Inside a four-armed spraying drone, this part ties the four arm clamps together from above and carries the flight electronics and the cover. Heights count from the arm axes: the clamps' flat tops lie at z = 19 mm, with M4 bolts on the four diagonals at radii 66 and 96 mm, ±21 mm aside; the flight controller stands on M3 dampers in a 46 mm square about the centre, an aerial bracket takes M3 screws at (±7, 84.5), and leads must come up from a board below. The cover's skirt, 2 mm thick, has an outer radius of 113 mm at z = 0, leans in 7° and is screwed with M3 from outside at z = 35 mm, on ±x and ±y; each arm brings 37 N m of rotor moment, and 1,000 are needed a year.

Each arm tries to lift its clamp's outer end, so one stiff sheet across all sixteen bolts is wanted, with places to screw the cover to.

I cut it by laser from 1.5 mm aluminium 5052-H32, an alloy that bends at an inside radius of one thickness, and anodise it. At 1,000 a year no press tool is needed.

The plate reaches radius 103 mm over the arms, 28 mm to each side. Between the arms, four rounded windows let the leads up and save weight.

Four tabs, 12 mm wide, are bent up and lean inward 7° to lie along the skirt. A flat tab in a round skirt touches at its edges, so each is set in by 0.17 mm. A 4.2 mm hole takes an M3 clinch nut, because a loose nut couldn't be reached once the cover is on. The tab runs 6 mm past the hole's centre.

The part in CadQuery (millimetres):

```python
"""Deck. Ties the clamps together and carries the electronics and the canopy"""

from math import cos, pi, radians, sin, sqrt, tan
import cadquery as cq

ARM_ANGLES = (45, 135, 225, 315)  # degrees from +x, anticlockwise from above
M3_CLEAR = 3.4
M4_CLEAR = 4.5
BODY_R = 113
CLAMP_RS, CLAMP_Y = (66, 96), 21  # four bolts through deck, clamp and frame hold each arm
CLAMP_H = 19
DECK_T, DECK_R, DECK_HALF = 1.5, 103, 28
DECK_TOP = CLAMP_H + DECK_T
DECK_WINDOW = ((36, -17), (79, -27), (79, 27), (36, 17))
TAB_W, TAB_END, BEND_R = 12, 6, 1.5
CANOPY_WALL, SKIRT_H, SKIRT_LEAN = 2, 42, 7
SKIRT_TOP_R = BODY_R - SKIRT_H * tan(radians(SKIRT_LEAN))
CANOPY_SCREW_Z = 35
PILOT_PITCH = 46
MAST_SCREWS = ((-7, 84.5), (7, 84.5))

SIDES = range(0, 360, 90)


def on_arms(points):
    """The points, given along +x, repeated on every arm."""
    return [
        (x * cos(a) - y * sin(a), x * sin(a) + y * cos(a))
        for a in map(radians, ARM_ANGLES)
        for x, y in points
    ]


def on_skirt(z):
    """A place on the outside of the canopy's skirt, on +x, with Z pointing out of it."""
    lean = radians(SKIRT_LEAN)
    return cq.Plane(
        origin=(BODY_R - z * tan(lean), 0, z),
        xDir=(0, 1, 0),
        normal=(cos(lean), 0, sin(lean)),
    )


def deck_outline():
    """The flat of the deck without its tabs."""
    base = cq.Workplane("XY", origin=(0, 0, CLAMP_H))
    plate = (
        base.polyline(on_arms([(DECK_R, -DECK_HALF), (DECK_R, DECK_HALF)]))
        .close()
        .extrude(DECK_T)
        .edges("|Z")
        .fillet(6)
    )
    window = base.polyline(DECK_WINDOW).close().extrude(DECK_T).edges("|Z").fillet(6)
    for angle in SIDES:
        plate = plate.cut(window.rotate((0, 0, 0), (0, 0, 1), angle))
    return (
        plate.faces(">Z")
        .workplane(origin=(0, 0, DECK_TOP))
        .pushPoints(on_arms([(r, y) for r in CLAMP_RS for y in (-CLAMP_Y, CLAMP_Y)]))
        .hole(M4_CLEAR)
        .rarray(PILOT_PITCH, PILOT_PITCH, 2, 2)
        .hole(M3_CLEAR)
        .pushPoints(MAST_SCREWS)
        .hole(M3_CLEAR)
    )


TAB_SEAT = (
    cq.Workplane(on_skirt(CANOPY_SCREW_Z))
    .workplane(offset=-CANOPY_WALL - TAB_W ** 2 / (8 * SKIRT_TOP_R))  # the tab's edges touch the skirt
    .plane
)
TAB_RISE = (TAB_SEAT.origin.z - CLAMP_H) / cos(radians(SKIRT_LEAN))
TAB_HEEL_R = TAB_SEAT.origin.x + TAB_RISE * sin(radians(SKIRT_LEAN))
TAB_ROOT_R = (DECK_R + DECK_HALF) / sqrt(2) - 1
CLINCH_HOLE_D = 4.2

lean = radians(SKIRT_LEAN)
heel = cq.Vector(TAB_HEEL_R, CLAMP_H)
tip = heel + cq.Vector(-sin(lean), cos(lean)) * (TAB_RISE + TAB_END)
crook = heel + cq.Vector(-DECK_T * tan(pi / 4 + lean / 2), DECK_T)
tip_inside = tip - cq.Vector(cos(lean), sin(lean)) * DECK_T
side = [
    (TAB_ROOT_R, CLAMP_H),
    (heel.x, heel.y),
    (tip.x, tip.y),
    (tip_inside.x, tip_inside.y),
    (crook.x, crook.y),
    (TAB_ROOT_R, DECK_TOP),
]
tab = (
    cq.Workplane("XZ")
    .polyline(side)
    .close()
    .extrude(TAB_W / 2, both=True)
    .edges(cq.selectors.NearestToPointSelector((heel.x, 0, heel.y)))
    .fillet(BEND_R + DECK_T)
    .edges(cq.selectors.NearestToPointSelector((crook.x, 0, crook.y)))
    .fillet(BEND_R)
)
clinch_hole = (
    cq.Workplane(TAB_SEAT).workplane(offset=-3).circle(CLINCH_HOLE_D / 2).extrude(4)
)
tab = tab.cut(clinch_hole)

deck = deck_outline()
for angle in SIDES:
    deck = deck.union(tab.rotate((0, 0, 0), (0, 0, 1), angle))

result = deck
```
